This gear carries the hand that counts whole millimetres on a dial indicator. Heights are in front of the flange on the fixed pipe on which it turns.

- Pipe: 1.54 mm diameter, parallel to 3.6 mm and tapered to its end at 4.0 mm, with a small radius at the flange.
- Driving pinion: 19 teeth, module 0.3, 20°, profile shift +0.25, 11.55 mm away, teeth from 0.7 to 2.3 mm. Ratio 3 to 1.
- Behind the teeth: a spring's collar, 2.4 mm bore and 1.75 mm long, is pressed on from the rear. The spring's front edge is at 1.4 mm and must stay free.
- In front: a fixed dial at 2.5 mm with a 4 mm hole. The hand's collet, 2.4 mm bore, is pressed on through it and rests at 2.4 mm.
- The dial must keep the wheel from riding up.
- Torque under 1 N mm; it must turn freely.
- 10,000 a year.

Wheel and tube are one piece of free-cutting brass, C360, turned from bar, with the teeth hobbed afterwards. This saves a joint and keeps the teeth true to the bore.

Three to one with 19 teeth means 57. Their standard distance is 11.4 mm, and a shift of +0.25 on both gears opens it to the 11.55 mm given. The toothed disc is only 0.5 mm thick, from 1.8 to 2.3 mm, which leaves 0.4 mm over the spring.

The 1.6 mm bore runs the whole 3.95 mm length, with 0.06 mm of play because the pressed collars close it slightly. Its foot is countersunk to 1.9 mm: this finds the pipe's end at assembly and clears the radius at the flange.

Outside, the tube measures 2.43 mm, a 0.03 mm press for both collars. A 5 mm boss between them gives each a shoulder. It ends at 2.4 mm, just under the dial, and cannot pass the 4 mm hole, so the wheel stays down.

The model, in FreeCAD:

```python
"""Counter wheel.

The model's z = 0 is the tube's foot, 0.05 mm in front of the pipe's flange.
The heights among the constants count from the indicator's back, where the flange's front is at 17 mm.
"""

from math import acos, cos, pi, radians, sin, tan
import FreeCAD as App
import Part
from FreeCAD import Vector

GRIP = 0.03
SHAKE = 0.05  # gap between the tube's foot and the pipe's flange
LEAD = 0.15  # lead-in chamfer
MODULE = 0.3
PRESSURE_ANGLE, DEDENDUM, BACKLASH = 20, 1.25, 0.02
COUNTER_WHEEL = (57, 0.25, 1)
PLATE_T = 2
PLATE_Z = 14.8
PLATE_TOP = PLATE_Z + PLATE_T
PIPE_D = 1.6
PIPE_TOP = 21
PIPE_FLANGE_T = 0.2
COUNTER_WHEEL_Z, COUNTER_WHEEL_T, TUBE_D, TUBE_BOSS_D, TUBE_Z = 18.8, 0.5, 2.4, 5, 19.4  # the counter dial keeps the boss down
TUBE_FOOT = PLATE_TOP + PIPE_FLANGE_T + SHAKE


def tip_diameter(teeth, shift, addendum):
    return MODULE * (teeth + 2 * (shift + addendum))


def gear(z, teeth, shift, addendum):
    """Involute outline with a tooth on +x."""
    pitch, angle = MODULE * teeth / 2, radians(PRESSURE_ANGLE)
    base, root, tip = pitch * cos(angle), pitch + (shift - DEDENDUM) * MODULE, tip_diameter(teeth, shift, addendum) / 2
    half = (MODULE * (pi / 2 + 2 * shift * tan(angle)) - BACKLASH) / (2 * pitch) + tan(angle) - angle
    middle = (root + tip) / 2

    def polar(r, a):
        return Vector(r * cos(a), r * sin(a), z)

    def flank(r, side, turn):
        roll = acos(base / r)
        return polar(r, turn + side * (half - tan(roll) + roll))

    step = 2 * pi / teeth
    arcs = []
    for i in range(teeth):
        turn = i * step
        arcs += [
            Part.Arc(flank(root, -1, turn), flank(middle, -1, turn), flank(tip, -1, turn)),
            Part.Arc(flank(tip, -1, turn), polar(tip, turn), flank(tip, 1, turn)),
            Part.Arc(flank(tip, 1, turn), flank(middle, 1, turn), flank(root, 1, turn)),
            Part.Arc(flank(root, 1, turn), polar(root, turn + step / 2), flank(root, -1, turn + step)),
        ]
    return Part.Wire([arc.toShape() for arc in arcs])


wheel_z = COUNTER_WHEEL_Z - TUBE_FOOT
boss = Part.makeCylinder(TUBE_BOSS_D / 2, TUBE_Z - COUNTER_WHEEL_Z, Vector(0, 0, wheel_z))
wheel = Part.Face(gear(wheel_z, *COUNTER_WHEEL)).extrude(Vector(0, 0, COUNTER_WHEEL_T))

tube = Part.makeCylinder((TUBE_D + GRIP) / 2, PIPE_TOP - TUBE_FOOT)
bore = Part.makeCylinder(PIPE_D / 2, PIPE_TOP - TUBE_FOOT)
# the mouth leads onto the centre pipe and clears the radius at its flange
mouth = Part.makeCone(PIPE_D / 2 + LEAD, PIPE_D / 2, LEAD)

counter = tube.fuse(boss).fuse(wheel).cut(bore).cut(mouth).removeSplitter()

result = counter
Part.show(result)
```
